A spring clamp holds a 200 g phone on a bendable arm that ends in a 15 mm steel ball. This piece closes the clamp's back and grips the ball, whose centre lies 13 mm behind the clamp's 31 × 57 mm open rear face, on its middle. ST2.2 screws enter the clamp 20 mm above and below that point. A hand-turned nut tightens the grip. It has a 20.4 mm bore, lugs reaching in to 18.4 mm on a 2 mm pitch, and an inner cone of 19° half-angle that starts about level with the ball's centre. The nut pushes with about 135 N, and the phone makes 0.05 N m at the ball. The tool shop has no unscrewing moulds. Yearly need: 200,000.

One ABS moulding does both jobs: a 2 mm plate that shuts the clamp, and a socket standing on it.

Two crossed slots, about 2.4 mm wide, divide the socket into four fingers. Their spherical seat is 0.08 mm smaller than the ball, so they hold it lightly before the nut is tight. The mouth is 14.4 mm wide, and each finger springs out 0.3 mm to let the ball in. The fingers' ends are coned to match the nut, which squeezes them inward.

The thread is trapezoidal, 20 mm over its crests and 18.1 mm at the root, with three turns. Two mould halves form it and part in the slots, so no seam crosses a thread flank and nothing has to unscrew. A solid collar below the slots joins the fingers to the plate.

The model, in FreeCAD:

```python
"""Clamp cover. The origin lies on the socket's axis, and z points to the rear"""

from math import radians, tan

import FreeCAD as App
import Part
from FreeCAD import Vector

WALL = 2
SCREW_HOLE = 2.4
SWIVEL_D = 15
PAD_T = 1
BODY_W = 31
SPAN_MIN = 55
SOCKET_M, SOCKET_PITCH, SOCKET_ROOT, SOCKET_BALL, SOCKET_L = 20, 2, 18.1, 13, 15  # a moulded trapezoidal thread
THREAD_AT, THREAD_TURNS, THREAD_CREST, THREAD_FLANK = 4.8, 3, 0.5, 23
SOCKET_COLLAR, FINGER_SLOT, COVER_SCREWS = 3.6, 2.4, (-20, 20)
BODY_L = SPAN_MIN + 2 * PAD_T
Z_AXIS = Vector(0, 0, 1)


def slope(angle):
    return tan(radians(angle))


def closed_wire(outline, y=0):
    """A closed wire through points (x, z), parallel to the XZ plane."""
    points = [Vector(x, y, z) for x, z in outline]
    return Part.makePolygon(points + points[:1])


def turned(*outline):
    """An outline of (radius, height), revolved about z."""
    return Part.Face(closed_wire(outline)).revolve(Vector(0, 0, 0), Z_AXIS, 360)


FINGER_CONE = [(SOCKET_M / 2 - 1, SOCKET_L - 2), (SOCKET_M / 2 - 1.7, SOCKET_L)]


def thread_ridge(foot, crest, width, z, turns):
    """A right-hand ridge from radius foot to radius crest, where it is so wide; it starts on +x at height z."""
    root = width + 2 * abs(crest - foot) * slope(THREAD_FLANK)
    path = Part.makeHelix(SOCKET_PITCH, turns * SOCKET_PITCH, foot)
    path.translate(Vector(0, 0, z))
    profile = closed_wire([(foot, z - root / 2), (crest, z - width / 2), (crest, z + width / 2), (foot, z + root / 2)])
    return path.makePipeShell([profile], True, True)


def finger_slot(angle):
    """A slot across the socket, along y and then turned about z."""
    bottom, top = FINGER_SLOT / 2 - 0.1, FINGER_SLOT / 2 + 0.1
    reach = SOCKET_M / 2 + 1
    outline = [(bottom, SOCKET_COLLAR), (top, SOCKET_L), (-top, SOCKET_L), (-bottom, SOCKET_COLLAR)]
    slot = Part.Face(closed_wire(outline, -reach)).extrude(Vector(0, 2 * reach, 0))
    slot.rotate(Vector(0, 0, 0), Z_AXIS, angle)
    return slot


m, root = SOCKET_M / 2, SOCKET_ROOT / 2
cover = turned((0, WALL), (m + 0.2, WALL), (m + 0.1, SOCKET_COLLAR), (root, SOCKET_COLLAR), (root, SOCKET_BALL - 1), *FINGER_CONE, (0, SOCKET_L))
for turn in range(THREAD_TURNS):
    cover = cover.fuse(thread_ridge(root - 0.2, m, THREAD_CREST, THREAD_AT + turn * SOCKET_PITCH, 1))

# the fingers spring on the ball, and the nut tightens them
cover = cover.cut(Part.makeSphere(SWIVEL_D / 2 - 0.04, Vector(0, 0, SOCKET_BALL)))
cover = cover.cut(turned((0, WALL), (6.6, WALL), (6.8, SOCKET_BALL), (0, SOCKET_BALL)))
cover = cover.cut(finger_slot(0)).cut(finger_slot(90))

plate = Part.makeBox(BODY_W, BODY_L, WALL, Vector(-BODY_W / 2, -BODY_L / 2, 0))
plate = plate.makeChamfer(0.8, [edge for edge in plate.Edges if edge.BoundBox.ZMin > WALL / 2])
for y in COVER_SCREWS:
    plate = plate.cut(Part.makeCylinder(SCREW_HOLE / 2, WALL, Vector(0, y, 0)))

result = cover.fuse(plate).removeSplitter()
Part.show(result)
```
